The clamp's gearmotor stands inside the folder's right side plate and needs a shelf; one a machine, 60 a year.

Measure x inward from the side plate's inner face, and y from the gearmotor's axis. The shelf's upper face must lie 141 mm below that axis, which leaves 1 mm for shims. The gearmotor's feet cover x 5 to 250 and y -115 to 115. Four M16 screws at x 25 and 230, y -95 and 95, reach 21 mm below the shims. A 20 mm gusset stands under the shelf along y 0.

A spigot centres the gearbox in the side plate, and its pinion meshes there with the crank's gear, so the upper face has to be true to the side plate's bores.

The unit weighs 55 kg. Its output torque peaks at 1575 N·m about its axis, in either direction, and the feet have to hold it.

The torque matters more than the weight. Across feet 190 mm apart, 1575 N·m gives 8.3 kN up on one side and down on the other, or 4.1 kN a screw.

If half the shelf's width had to carry one side's pair alone, without the gusset, the stress at the side plate would be 4140 x (230 + 25) / (118 x 20² / 6) = 134 MPa. Mild steel allows that for a short peak, so the shelf is 20 mm thick when finished, in S235. It also gives the M16 screws a thread of 1.25 diameters, with no nuts underneath.

It measures 257 x 236 mm, which leaves 7 mm beyond the feet at the free end and 3 mm at each side.

The blank is laser cut from 25 mm plate, which leaves 5 mm to mill off, and welded to the side plate. Welding pulls it out of true, so its upper face is milled and its threads are cut afterwards, in the same set-up as the crank's bore. The shims then take up only what the gearbox itself varies.

CAD program (CadQuery, mm):

```python
"""Motor shelf. x = 0 is the side plate's inner face, and the shelf runs inward toward -x; z = 0 is its upper face."""

import cadquery as cq

PLATE_IN = 1682
CLAMP_MOTOR = (340, 348)
SHELF_IN = 1425
SHELF_W = 236
SHELF_T = 20
CLAMP_MOTOR_FEET = [(x, CLAMP_MOTOR[0] + y) for x in (1452, 1657) for y in (-95, 95)]

result = (
    cq.Workplane("XY")
    .box(PLATE_IN - SHELF_IN, SHELF_W, SHELF_T, centered=(False, True, False))
    .translate((SHELF_IN - PLATE_IN, 0, -SHELF_T))
    .cut(
        cq.Workplane("XY")
        .pushPoints([(x - PLATE_IN, y - CLAMP_MOTOR[0]) for x, y in CLAMP_MOTOR_FEET])
        .circle(16 / 2)
        .extrude(-SHELF_T)
    )
)
```
